In a hollow door leaf, the honeycomb core stops short of the window, and the edge above and below the glass has to be closed and held to thickness. The inner faces of the two 1 mm skins are 38 mm apart. From the window's centre, the skins' openings end at ±645 mm in height, and the glazing strip that grips them reaches to ±651 mm. Upright members at the sides have their faces at ±236 mm. The core begins at ±667 mm. Everything is bonded together while the leaf lies flat. Doors are pushed, slammed and wiped with alcohol; four pieces per unit make 1,200 a year.

The piece is a spacer, a closing wall and a bonding surface in one, and a channel gives all three from two folds.

Its web is 38 mm high, so it sets the distance between the skins at the window, where no core supports them. It stands at 651 mm, just behind the glazing strip. The legs point away from the glass, which leaves a plain wall toward the window, and at 15 mm they end 1 mm short of the core. Each leg gives the adhesive about 13 mm of flat over the full length, some 6,000 mm² per skin.

The length is 472 mm, a butt fit between the upright members, so the rail also spaces them during bonding.

I use the same 1 mm stainless 304 as the skins. It can't rust if alcohol or damp gets past the glazing.

CAD program (CadQuery, mm):

```python
"""Window rail.

X = 0 is the web's face toward the glass, 651 mm above or below the window's centre, and X runs away from the glass.
Y runs along the rail from its middle, and Z from one skin's inner face to the other's.
"""

import cadquery as cq

SHEET = 1
LEAF_T = 40
CORE_T = LEAF_T - 2 * SHEET
WINDOW = (472, 1302)
CHANNEL_LEG = 15

length = WINDOW[0]
bend = 2 * SHEET  # outside radius of the folds; the inside radius is SHEET

sheet = (
    cq.Workplane("XZ")
    .moveTo(CHANNEL_LEG, CORE_T)
    .lineTo(bend, CORE_T)
    .tangentArcPoint((0, CORE_T - bend), relative=False)
    .lineTo(0, bend)
    .tangentArcPoint((bend, 0), relative=False)
    .lineTo(CHANNEL_LEG, 0)
    .lineTo(CHANNEL_LEG, SHEET)
    .lineTo(bend, SHEET)
    .tangentArcPoint((SHEET, bend), relative=False)
    .lineTo(SHEET, CORE_T - bend)
    .tangentArcPoint((bend, CORE_T - SHEET), relative=False)
    .lineTo(CHANNEL_LEG, CORE_T - SHEET)
    .close()
    .extrude(length / 2, both=True)
)

result = sheet
```
